Design the door over a drone's parachute bay. It must hold a 3-litre pack, then fly off cleanly. The bay is in the belly, and the drone lies on its back. Measure aft from the bay's front edge, up from its floor, and left, which is toward the left wing, from the centreline.

- The bay is 376 x 140 mm outside with 2 mm walls, 40 mm deep at the centreline and 34 mm at the sides, with 6 mm front and 30 mm rear corners.
- Its front wall has two slots 20 mm wide, 17 mm to each side, from 27.2 to 31.8 mm up.
- A plinth 4 mm high and 84 mm wide, with 6 mm corners, stands on the middle of the floor from 265 to 339 mm.
- A 3 mm latch lever, 49.5 mm left, hooks a 3 mm pin at 394 mm, 52.5 mm up. Two given plates, 62 x 12 x 2 mm and 7 mm apart, carry the pin and reach forward from it.
- A 6 mm plunger pushes up with 41 N at 353 mm, 42 mm left.
- Harness eyes 18 mm high, or 24 mm with their bolt heads, stand just inside the front wall, out to 52 mm on each side.
- A cushion line leaves on the left at 60 mm, and a pilot chute's cord ties on at the left front.

Suction, gust and plunger add up to about 120 N. Make 60 a year.

The pack needs more depth than the bay has, so the door is a bulged box that stands on the floor and rises 86.5 mm. Sintered PA12 forms bulge, tongues and pocket together without tools. The wall is 1.2 mm, and the door has 1.5 mm of play to the bay's walls, but only 0.3 mm to the right before the pocket's front corner meets the plinth.

Two tongues of 18 x 3 mm reach 5.5 mm forward into the slots and serve as a loose hinge. Their tips taper so that they find the slots.

At the rear a pocket 11.2 mm wide takes the two catch plates, which are bonded to its sides. It is open at top, bottom and rear, so the door slides off the lever, and its walls keep the canopy away from the hook.

The plunger bears on a foot 20 mm long beside the pocket. The lower rear edge is cut away to 28 mm so that it swings clear of the bay's wall. Notches clear the harness eyes and let out the cushion line, and a 5 mm hole takes the pilot chute's cord.

The model, in build123d:

```python
"""Bay door. Two tongues hook in at the front, and the lever's hook holds a pin at the rear. A pocket, open at both ends so that
it slides off the lever, keeps the canopy away from that. The ejector bears on a foot beside the pocket.
The origin is on the bay's floor and centreline, 188 mm aft of its front edge; x runs aft, y toward the left wing and z up, with the drone on its back."""

import math
from build123d import *

GLUE = 0.1
PLY = 6  # plate for the frames and the firewall
ADD, CUT, COMMON = Mode.ADD, Mode.SUBTRACT, Mode.INTERSECT
PARTING = 234  # seam between the shell halves
NOSE_SEAM = -135
RING_BEHIND = 14
FRONT_FRAME_X, WING_FRAME_X, BAY_FRAME_X = NOSE_SEAM + RING_BEHIND, 32, 224
CLEAT = (24, 110, 14)
EYE = (12, 44, 20)
EYE_PITCH = 30
WING_CLEAT_Z = 165
SHELF_Z = 279
SHELF_THICK = 5
SHELF_TOP = SHELF_Z + SHELF_THICK
BAY_FRONT, BAY_REAR, BAY_WIDTH, BAY_CORNERS = -110, 266, 140, (6, 30)
BAY_FLOOR, BAY_WALL = 288, 2
HARNESS_CLEAT_Z = BAY_FLOOR - CLEAT[2] / 2
DOOR_HEIGHT, DOOR_WALL, DOOR_PLAY, DOOR_TONGUE = 88, 1.2, 1.5, (5.5, 18, 3)
TONGUE_Y, TONGUE_Z, TONGUE_LEAD = 17, 318, 1.5
DOOR_HEEL_X, DOOR_FOOT, CUSHION_LINE_X = 254, (20, 5, 3), -50  # the foot: length, reach, toe
EJECTOR_AT = (13, 42)
LATCH_X = 290
LATCH_Y = 48
LATCH_THICK = 3
LATCH_SLOT = 7
CATCH_R = 34
CATCH_LEAN = 10
CATCH_PLATE = (50, 12, 2)
BRACKET_HIGH = 25


def polar(radius, angle):
    return Vector(radius * math.cos(math.radians(angle)), radius * math.sin(math.radians(angle)))


def peg(places, diameter, low, high, mode=CUT):
    """A hole or a boss along z of each place, in the part that is being built."""
    with Locations(*[place * Pos(0, 0, (low + high) / 2) for place in places]):
        Cylinder(diameter / 2, high - low, mode=mode)


def block(xs, ys, zs, mode=ADD):
    """A box between limits, in the part that is being built."""
    with Locations(tuple(sum(pair) / 2 for pair in (xs, ys, zs))):
        Box(*(abs(b - a) for a, b in (xs, ys, zs)), mode=mode)


ALONG_Y = Rot(-90, 0, 0)
LATCH = Pos(LATCH_X, LATCH_Y, SHELF_TOP + BRACKET_HIGH) * ALONG_Y
CATCH = LATCH * Pos(polar(CATCH_R, -90 - CATCH_LEAN)) * Pos(0, 0, LATCH_THICK / 2)
DOOR_SHUT = Pos((BAY_FRONT + BAY_REAR) / 2, 0, BAY_FLOOR + BAY_WALL)
CLEATS = [Pos(WING_FRAME_X + PLY, 0, WING_CLEAT_Z), Pos(BAY_FRAME_X, 0, WING_CLEAT_Z) * Rot(0, 0, 180),
          Pos(FRONT_FRAME_X + PLY, 0, HARNESS_CLEAT_Z), Pos(BAY_FRAME_X + PLY, 0, HARNESS_CLEAT_Z)]
EJECTOR = CLEATS[3] * Pos(*EJECTOR_AT, -CLEAT[2] / 2)


def bay_outline(more=0):
    with BuildSketch() as sketch:
        with Locations(((BAY_FRONT + BAY_REAR) / 2, 0)):
            Rectangle(BAY_REAR - BAY_FRONT + 2 * more, BAY_WIDTH + 2 * more)
        for end, radius in zip((0, -1), BAY_CORNERS):
            fillet(sketch.vertices().group_by(Axis.X)[end], radius + more)
    return sketch.sketch


def raised(sketch, low=PARTING - 5, high=400):
    """An outline seen from above, as an upright prism."""
    return Solid.extrude(sketch.face().moved(Pos(0, 0, low)), (0, 0, high - low))


def wedge(first, second):
    """A solid between two upright rectangles, each given as x, its limits in y and its limits in z."""
    return Solid.make_loft([Wire.make_polygon([(x, ys[0], zs[0]), (x, ys[1], zs[0]), (x, ys[1], zs[1]), (x, ys[0], zs[1])]) for x, ys, zs in (first, second)])


def door_body(inset):
    length, width = BAY_REAR - BAY_FRONT - 2 * inset, BAY_WIDTH - 2 * inset
    height = 2 * (DOOR_HEIGHT + BAY_WALL - inset)
    with BuildPart() as part:
        with BuildSketch(Plane.YZ):
            RectangleRounded(width + 1, height, 50 - inset)
        extrude(amount=length, both=True)
        with BuildSketch(Plane.XZ):
            RectangleRounded(length + 1, height + 1, 52 - inset)
        extrude(amount=width, both=True, mode=COMMON)
        with Locations((-(BAY_FRONT + BAY_REAR) / 2, 0)):
            add(raised(bay_outline(-inset), 0, height), mode=COMMON)
    return part.part


DOOR_CATCH = DOOR_SHUT.inverse() * CATCH

inset, (middle, _, floor), (pin_x, pin_y, _) = BAY_WALL + DOOR_PLAY, DOOR_SHUT.position, DOOR_CATCH.position
front, (reach, width, thickness), pocket = BAY_FRONT + inset - middle, DOOR_TONGUE, LATCH_SLOT / 2 + CATCH_PLATE[2] + GLUE
(foot_length, foot_reach, toe), wall = DOOR_FOOT, pin_y - pocket - 2
with BuildPart() as room:
    add(door_body(inset + DOOR_WALL))
    block((pin_x - 59, pin_x), (wall, pin_y + pocket + 2), (-1, DOOR_HEIGHT), CUT)
with BuildPart() as part:
    add(door_body(inset))
    add(room.part, mode=CUT)
    block((pin_x - 57, pin_x), (pin_y - pocket, pin_y + pocket), (-1, DOOR_HEIGHT + 1), CUT)
    with BuildSketch(Plane.YZ.offset(EJECTOR.position.X - middle)):
        Polygon((wall, 0), (wall, toe + foot_reach), (wall - foot_reach, toe), (wall - foot_reach, 0), align=None)
    extrude(amount=foot_length / 2, both=True)
    low, high, root = TONGUE_Z - floor, TONGUE_Z - floor + thickness, front - reach + TONGUE_LEAD
    for y in (-TONGUE_Y, TONGUE_Y):
        block((root, front + 1), (y - width / 2, y + width / 2), (low, high))
        add(wedge(*((root - lead, (y - width / 2 + lead, y + width / 2 - lead), (low + lead, high)) for lead in (0, TONGUE_LEAD))))
    block((front - 1, front + 3), (-EYE_PITCH - EYE[1] / 2 - 4, EYE_PITCH + EYE[1] / 2 + 4), (-1, low - 2.5), CUT)  # clears the harness eyes
    block((DOOR_HEEL_X - middle, pin_x), (-BAY_WIDTH, BAY_WIDTH), (-1, low), CUT)  # so that the heel swings clear of the tray's wall
    block((CUSHION_LINE_X - middle - 3, CUSHION_LINE_X - middle + 3), (BAY_WIDTH / 2 - 8, BAY_WIDTH), (-1, 41), CUT)  # lets the cushion's line out
    peg([Pos(front + 30, BAY_WIDTH / 2 - inset, 12) * ALONG_Y], 5, -4, 2)

result = part.part
```
